This bar is the front of a palletizing station's floor frame: it stops two pallets and ties a conveyor stand to the frame. Measured from its middle, two 80 x 80 mm rails butt against its rear face at ±280 mm, flush above and below, each with four M8 threads in its end on a 40 mm square. Two 40 x 40 mm stand profiles butt against the front face at ±190 mm, flush with the top, each with one central M8 thread whose screw must go in from the rear. Brackets for feet bolt to the front at ±360 and ±1190 mm, with four M8 each on a 40 mm square, and 40 mm wide posts stand on top at ±1210 mm. A pallet pushes the rear face with 1000 N at 775 mm from the middle. The hall is dry, 40 are needed a year, and the station may be 2750 mm wide.

The rails and the foot brackets bolt on at a 40 mm pitch, so I choose 80 x 80 slotted profile in 6063-T6, sawn to 2460 mm so that the posts end flush with it. The slots take brackets and posts without further holes.

The push bends it with 1000 N x (775 - 320) mm = 455 N m. At a section modulus of about 43 cm³, that is 11 MPa.

Eight 7 mm holes run through from front to rear, one in line with each rail thread, for the key that tightens the rails' fasteners. The stand's two screws need more room: a 14 mm hole passes the 13 mm head of an M8 cap screw. It is 71 mm deep from the rear, which stops 9 mm short of the front face and leaves the 4.5 mm slot lips there whole for the fastener to bear on. Small cross holes, 12 mm from each end, catch the end caps.

The model, in FreeCAD:

```python
"""Crossbeam. It lies along z about its middle, with its top toward +y and its rear face toward +x."""

import FreeCAD as App
import Part
from FreeCAD import Vector

PX, NX, PY, UP = Vector(1, 0, 0), Vector(-1, 0, 0), Vector(0, 1, 0), Vector(0, 0, 1)
SIDES = (-1, 1)  # near, far
GRID = 40
HALF = GRID / 2
SLOT_W, SLOT_LIP, SLOT_DEEP = 8, 4.5, 12.2
SLOT_ROOM, SLOT_STRAIGHT, SLOT_FLOOR = 20, 2, 10  # the room under the lips
CORE_D = 6.8  # takes an M8 thread
PROFILE_R = 4
CHAMBER_NECK, CHAMBER_SKIN, CHAMBER_STEP = 13, 4.5, 3.3
ACCESS_D = 7  # for the key that tightens a connector
CATCH_D, CATCH_AT = 4, 12  # the caps' pegs snap into holes across the cores, since a printed peg can't hold a press fit
FRAME = 2 * GRID
FLOOR_GAP = 20
FRAME_Z = FLOOR_GAP + GRID
DECK_Z = FLOOR_GAP + FRAME
CROSSBEAM_L = 2460
SPINE_W = 640
RAIL_Y = SPINE_W / 2 - GRID
STRAND_Y = 170
BEAM_OUT = STRAND_Y + GRID
LEG_Y = BEAM_OUT - HALF
DOCK_Z = DECK_Z - HALF
DOCK_ACCESS_D, DOCK_ACCESS_DEEP = 14, 71  # the connector's screw passes through the crossbeam from the rear, so that the stand docks head on

CELLS = (-HALF, HALF)
CORES = [(x, y) for x in CELLS for y in CELLS]


def polygon(points):
    points = [Vector(x, y, 0) for x, y in points]
    return Part.Face(Part.makePolygon(points + points[:1]))


def rounded_square(size, radius):
    c = size / 2 - radius
    centres = [(c, c), (-c, c), (-c, -c), (c, -c)]
    arcs = [Part.makeCircle(radius, Vector(x, y, 0), UP, 90 * k, 90 * k + 90) for k, (x, y) in enumerate(centres)]
    edges = []
    for k, arc in enumerate(arcs):
        edges += [Part.makeLine(arcs[k - 1].Vertexes[-1].Point, arc.Vertexes[0].Point), arc]
    return Part.Face(Part.Wire(edges))


def t_slot(mouth, lip, deep, room, straight, floor):
    """One slot, open toward +y at y = 0."""
    half = [(mouth / 2, 1), (mouth / 2, -lip), (room / 2, -lip), (room / 2, -lip - straight), (floor / 2, -deep)]
    return polygon([(-x, y) for x, y in half] + half[::-1])


def line_8():
    """Section of 2 by 2 cells of 40, with a core in each and a chamber between them."""
    slot = t_slot(SLOT_W, SLOT_LIP, SLOT_DEEP, SLOT_ROOM, SLOT_STRAIGHT, SLOT_FLOOR)
    slots = [slot.translated(Vector(x, GRID, 0)).rotated(Vector(), UP, angle) for x in CELLS for angle in (0, 90, 180, 270)]

    arm = [
        (CHAMBER_NECK / 2, GRID - CHAMBER_SKIN),
        (CHAMBER_NECK / 2, GRID - CHAMBER_SKIN - CHAMBER_STEP),
        (SLOT_DEEP, GRID - SLOT_DEEP - SLOT_STRAIGHT),
    ]
    quarter = arm + [(SLOT_DEEP, SLOT_DEEP)] + [(y, x) for x, y in arm[::-1]]
    side = quarter + [(x, -y) for x, y in quarter[::-1]]
    chamber = polygon([(-x, y) for x, y in side] + side[::-1])

    cores = [Part.Face(Part.Wire(Part.makeCircle(CORE_D / 2, Vector(x, y, 0)))) for x, y in CORES]
    return rounded_square(FRAME, PROFILE_R).cut(slots + [chamber] + cores).Faces[0]


section = line_8().translated(Vector(0, 0, -CROSSBEAM_L / 2))
bar = section.extrude(Vector(0, 0, CROSSBEAM_L))

holes = []
for s in SIDES:
    for y, c in CORES:
        holes.append(Part.makeCylinder(ACCESS_D / 2, FRAME, Vector(-GRID, y, s * RAIL_Y + c), PX))
    for x in CELLS:
        holes.append(Part.makeCylinder(CATCH_D / 2, FRAME, Vector(x, -GRID, s * (CROSSBEAM_L / 2 - CATCH_AT)), PY))
    holes.append(Part.makeCylinder(DOCK_ACCESS_D / 2, DOCK_ACCESS_DEEP, Vector(GRID, DOCK_Z - FRAME_Z, s * LEG_Y), NX))

result = bar.cut(holes)
Part.show(result)
```
